This is the inner half of a toy robot's right leg, which swings 10° each way. Datum: hip axis at the leg's seam; "in" is toward the other leg.

- Pelvis wall: 9 in. Its bush, 8.15 mm bore, spans 8.9 to 18.65 in.
- Lever: socket 7.66 mm with flats 5.06 apart facing front and back, 18.8 to 23.5 in; a 2.3 mm screw enters from its far end.
- Fixed 7 mm tube, 11 ahead of the hip: the leg stops on it.
- Foot: lug with 7.2 mm bore, 57 below, 21.2 to 22.9 in; a ball-shaped cowl, 21.8 radius, round the ankle, 2 in, cut off 45 below and open from side to side under the shin, about 30 wide at the ankle.
- Outer half: 4.8 mm noses, 1 mm long, for screws at 17.3 ahead/38 below, 12.5 behind/37.5 below, 5 behind/11 below.
- Ankle disc: 17 mm, 3.94 mm peg, glued 29 in.
- Link, 4.1 mm wide, passes 11 ahead; two 0.9 mm leads enter at the top.

Loads: 33.5 N up at the foot, 44 N at the stop. 200,000 a year.

Hip shaft, ankle peg and screw wells all run square to the seam, so the half is moulded in ABS and drawn along the hip axis, with no side core.

The shaft is moulded on, 8 mm thick and hollowed to about 4.5 mm as far as 13.5 in, which keeps its wall near 1.8 mm and avoids sinks up to there. Beyond, it is solid for 2 mm and then about 3 mm thick round the pilot hole, so it can sink there and run with a little more play in the bush. The foot pushes up 6.9 mm outside the bush: 33.5 N × 6.9 mm over 47 mm³ is 5 MPa, low for ABS. Its end has two flats 5 mm apart, which key the lever, and a pilot hole for the screw.

The notch round the tube is the stop. Its half height is 3.5 + 11 × sin 10° = 5.4 mm.

At the ankle a 7 mm peg runs in the lug with 0.1 mm of play all round. It is hollow, and the disc's peg is glued into it. The lower edge is an arch that clears the shoe. A slot at the top lets the leads in, and a shallow way clears the link.

The model, in CadQuery:

```python
"""Right leg inner."""

import math
import cadquery as cq

HIP_Z = 79
ANKLE_Z = 22
LEG_X = 35.5
FOOT_X = 33.5
HIP_SWING = 10  # each way
LINK_AHEAD = 11  # the level link stands this far ahead of hip and ankle
SHIN = HIP_Z - ANKLE_Z
WALL = 1.6
RIB = 1.2
DRAFT = 0.7
PILOT = 1.85
CLEAR = 2.6
BOSS, WELL, SEAT, SPIGOT = 4.8, 5, 1.5, 1  # SEAT: floor under a screw's head
SEAT_DEEP = 2.8
SHUT = 4  # draft wherever one half of a mould shuts on the other
PELVIS_HALF = 26.5
HIP_SHAFT = 8
HIP_FLATS = 5
HIP_END = 12
TUBE_D = 7
LEVER_X = 13.5
LEVER_T = 3
LINK_W = 4.1
THIGH = [(-18, -13.5, 10, 9.5, 7, 2.6), (-12, -15.3, 11.5, 11.8, 8.3, 2.6), (-4, -16, 12, 12.8, 8.5, 2.6), (9.6, -16, 12, 12.8, 8.5, 2.6)]
KNEE = [(-31, -15.5, 13, 11.5, 15, 2.4), (-24, -17, 14, 13, 16.5, 2.4), (-17, -16.5, 13, 12.8, 14, 2.4), (-11, -14, 10, 9.5, 7, 2.4)]
SHIN_ROWS = [(-74, -26.5, 26, 23.9, 28.1, 2.6), (-60, -26.5, 26, 23.9, 28.1, 2.6), (-51, -25.7, 25, 22.2, 26.7, 2.6), (-44, -24, 23, 19.8, 25, 2.5), (-38, -22, 20, 17, 23, 2.4), (-32, -19.5, 17, 14.8, 19.8, 2.4), (-23, -14.5, 11.5, 10.5, 13.5, 2.4)]
ARCH = [(-34, -45.5), (-24, -46.3), (-17, -52.5), (-11, -63.3), (-5.7, -71), (5.2, -71), (10.2, -63.3), (15.6, -51.9), (22.2, -46), (34, -45.3)]  # the shell's lower edge, from the side
CUFF, CUFF_RISE = [(-34, -35), (-22, -38), (-10, -42), (5, -44), (34, -42)], 0.7
LEG_SCREWS = [(-17.3, -38), (12.5, -37.5), (5, -11)]
NOTCH_BACK, NOTCH_HALF = 4.4 - LINK_AHEAD, TUBE_D / 2 + LINK_AHEAD * math.sin(math.radians(HIP_SWING))
DISC_D = 17
DISC_PEG = 4
ANKLE_D = 7
LUG = (19.1, 21.2)


def slope(degrees):
    return math.tan(math.radians(degrees))


def block(y0, y1, z0, z1, start, end, draft=DRAFT, corner=0):
    """A rectangle, true at x = start, drawn to x = end and narrowing by the draft."""
    by = abs(end - start) * slope(draft)
    near = cq.Sketch().rect(y1 - y0, z1 - z0)
    far = cq.Sketch().rect(y1 - y0 - 2 * by, z1 - z0 - 2 * by)
    if corner:
        near = near.vertices().fillet(corner)
        far = far.vertices().fillet(corner)
    return (
        cq.Workplane("YZ", origin=(start, (y0 + y1) / 2, (z0 + z1) / 2))
        .placeSketch(near, far.moved(cq.Location(cq.Vector(0, 0, end - start))))
        .loft(ruled=True)
    )


def pins(spots, start, end, d, draft=DRAFT):
    """Round pins along x, d across at their end and thicker toward their start."""
    long, way = abs(end - start), math.copysign(1, end - start)
    if draft:
        pin = cq.Solid.makeCone(d / 2 + long * slope(draft), d / 2, long)
    else:
        pin = cq.Solid.makeCylinder(d / 2, long)
    bases = [cq.Plane((start, y, z), (0, 1, 0.3), (way, 0, 0)) for y, z in spots]
    return cq.Workplane("YZ").newObject([pin.moved(base.location) for base in bases])


def seats(spots, mouth, floor, d):
    """Round seats that locate at their floor and open with draft toward their mouth."""
    top = floor + math.copysign(SEAT_DEEP, mouth - floor)
    return pins(spots, top, floor, d, 0).add(pins(spots, mouth, top, d, 1.5))


def section(z, y0, y1, high, full):
    """Half an outline at height z, from y1 over its crest to y0, leaning in for draft and running on past the parting. full: 2 an ellipse, 6 nearly square."""
    middle, half, count = (y0 + y1) / 2, (y1 - y0) / 2, 12
    lean = min(slope(2) * abs(high), 0.3 * half)
    turns = [k * math.pi / 400 for k in range(401)]
    rise = [abs(math.sin(t)) ** (2 / full) if 0 < k < 400 else 0 for k, t in enumerate(turns)]
    fine = [cq.Vector(-high * r, middle + (half - lean * r) * math.copysign(abs(math.cos(t)) ** (2 / full), math.cos(t)), z) for t, r in zip(turns, rise)]
    run = [0]
    for a, b in zip(fine, fine[1:]):
        run.append(run[-1] + (b - a).Length)
    step, points, ways = run[-1] / count, [], []
    for k in range(count + 1):
        i = min(sum(r <= k * step for r in run) - 1, 399)
        ways.append((fine[i + 1] - fine[i]).normalized() * step)
        points.append(fine[i] + ways[-1] * (k - run[i] / step))
    points, ways = [points[0] - ways[0], *points, points[-1] + ways[-1]], [ways[0], *ways, ways[-1]]
    crest = cq.Edge.makeSpline(points, ways, parameters=list(range(count + 3)), scale=False)
    return cq.Wire.assembleEdges([crest, cq.Edge.makeLine(points[-1], points[0])])


def rounded(row, depth, across, upward):
    """Rows that close an end over depth; across and upward say how full it is, as for a section."""
    z, y0, y1, high, full = row
    middle, rows = (y0 + y1) / 2, []
    for size in (0.1, 0.2, 0.3, 0.4, 0.5, 0.6, 0.7, 0.8, 0.87, 0.93, 0.97, 0.99, 1):
        left = (1 - size ** min(across, upward)) ** (1 / min(across, upward))
        wide, tall = ((1 - left**power) ** (1 / power) for power in (across, upward))
        rows.append((z + depth * (1 - left), middle + (y0 - middle) * wide, middle + (y1 - middle) * wide, high * tall, full))
    return rows


def even(rows, count=22):
    """Rows at even steps, on curves that pass through the given ones and never overshoot them."""
    steps = [math.hypot(b[0] - a[0], max(abs(v - u) for u, v in zip(a[1:4], b[1:4]))) for a, b in zip(rows, rows[1:])]
    rates = [[(v - u) / h for u, v in zip(a, b)] for a, b, h in zip(rows, rows[1:], steps)]
    slopes = [rates[0], *([2 * p * q / (p + q) if p * q > 0 else 0 for p, q in zip(a, b)] for a, b in zip(rates, rates[1:])), rates[-1]]
    out = []
    for i in range(count):
        s, k = i * sum(steps) / (count - 1), 0
        while k < len(steps) - 1 and s > steps[k]:
            s, k = s - steps[k], k + 1
        t, h = s / steps[k], steps[k]
        out.append([(1 + 2 * t) * (1 - t) ** 2 * a + t * (1 - t) ** 2 * h * p + t * t * (3 - 2 * t) * b + t * t * (t - 1) * h * q for a, b, p, q in zip(rows[k], rows[k + 1], slopes[k], slopes[k + 1])])
    return out


def body(rows, inset=0, end=None):
    """The inner half of a smooth solid, lofted up through rows and set in from its skin by inset.
    end: (depth, fullness across, fullness upward) rounds the upper end; None leaves it square."""
    rows = [(z, y0, y1, high, full) for z, y0, y1, _, high, full in rows]
    near = [(rows[max(k - 1, 0)], rows[min(k + 1, len(rows) - 1)]) for k in range(len(rows))]
    rows = [(r[0], *(r[i] + way * inset * math.hypot(1, (b[i] - a[i]) / (b[0] - a[0])) for i, way in ((1, 1), (2, -1), (3, -1))), r[4]) for r, (a, b) in zip(rows, near)]
    first, *rest, last = rows
    rows = [(first[0] - 0.5 * inset, *first[1:]), *rest]
    if end:
        last = (last[0] - inset, *last[1:])
        rows += rounded(last, -max(end[0] - inset, 1), *end[1:])[::-1]
    else:
        rows.append((last[0] + 0.5 * inset, *last[1:]))
    skin = cq.Solid.makeLoft([section(*row) for row in even(rows)])
    return cq.Workplane(obj=skin).intersect(cq.Workplane("XY").box(200, 400, 400).translate((-100, 0, 0)))


def leg_form(inset=0):
    return (
        body(SHIN_ROWS, inset)
        .union(body(KNEE, inset))
        .union(body(THIGH, inset, end=(10, 2.4, 2.2)))
    )


def under(edge, draft):
    """What lies below a line seen from the side; the line sinks by the draft as it leaves the seam."""
    outline = (
        cq.Workplane("YZ", origin=(1, 0, 0))
        .spline(edge)
        .lineTo(edge[-1][0], -80)
        .lineTo(edge[0][0], -80)
        .close()
    )
    return cq.Workplane(obj=cq.Solid.extrudeLinear(outline.val(), [], cq.Vector(-36, 0, -36 * slope(draft))))


def wells(spots, join):
    return (
        pins(spots, -45, join - SPIGOT - SEAT, WELL)
        .add(pins(spots, join + 0.5, join - SPIGOT - SEAT - 1, CLEAR, 0))
        .add(pins(spots, join + 1, join - SPIGOT, BOSS + 0.15, 2))
    )


def flatted(d, across, start, end):
    """A shaft end with two flats, along x; its sizes are those at its end."""
    return pins([(0, 0)], start, end, d, 1).intersect(block(-across / 2, across / 2, -d, d, end, start, -1))


def leg_notch(by=0):
    """The notch round the fixed tube; its edges are the hip's stops."""
    return block(-25, NOTCH_BACK + by, -NOTCH_HALF - by, NOTCH_HALF + by, 0, -15, -1 if by else DRAFT, corner=3 + by)


def leg_openings():
    """The arch over the shoe, the notch, and the ways of level link and motor leads."""
    rear, front, waist = NOTCH_BACK - 0.3, -LINK_AHEAD - LINK_W / 2 - 0.35, -17
    return (
        under(ARCH, 2)
        .add(leg_notch())
        .add(block(front, rear - 1, waist, -4, 1, -3, 0, corner=0.8))
        .add(block(0, 6, 6, 13, 1, -5, SHUT, corner=1))
    )


def leg_half():
    hip, ankle, middle = [(0, 0)], [(0, -SHIN)], FOOT_X - LEG_X
    face = -(SHIN_ROWS[0][4] + CUFF_RISE + 0.2)
    pivot = pins(ankle, -30, middle - (LUG[1] + 0.2), ANKLE_D + 3).add(pins(ankle, -30, middle - LUG[0], ANKLE_D, 0))
    screws = pins(LEG_SCREWS, -40, 0, WELL + 2 * RIB)
    hollow = leg_form(WALL).cut(pivot).cut(screws).cut(leg_notch(WALL + 0.1))
    pilot_deep = 8
    return (
        leg_form()
        .union(body(SHIN_ROWS, -CUFF_RISE).intersect(under(CUFF, 2)))
        .union(pins(ankle, face + 6, face, DISC_D + 1.5, 12))
        .union(pins(hip, -5, PELVIS_HALF + 0.25 - LEG_X, HIP_SHAFT + 2.4, 5))
        .union(pins(hip, -7.4, LEVER_X + LEVER_T + 0.25 - LEG_X, HIP_SHAFT - 0.22, 0.9))
        .union(flatted(HIP_SHAFT - 0.4, HIP_FLATS, -18, HIP_END - LEG_X))
        .cut(hollow)
        .cut(leg_openings())
        .cut(seats(ankle, -15, face - 0.1, DISC_PEG))
        .cut(wells(LEG_SCREWS, 0))
        .cut(pins(hip, -5, -13.5, 4.4, 1))
        .cut(pins(hip, HIP_END - LEG_X - 0.5, HIP_END - LEG_X + pilot_deep, PILOT - 2 * pilot_deep * slope(0.6), 0.6))
    )


result = leg_half().mirror("YZ")
```
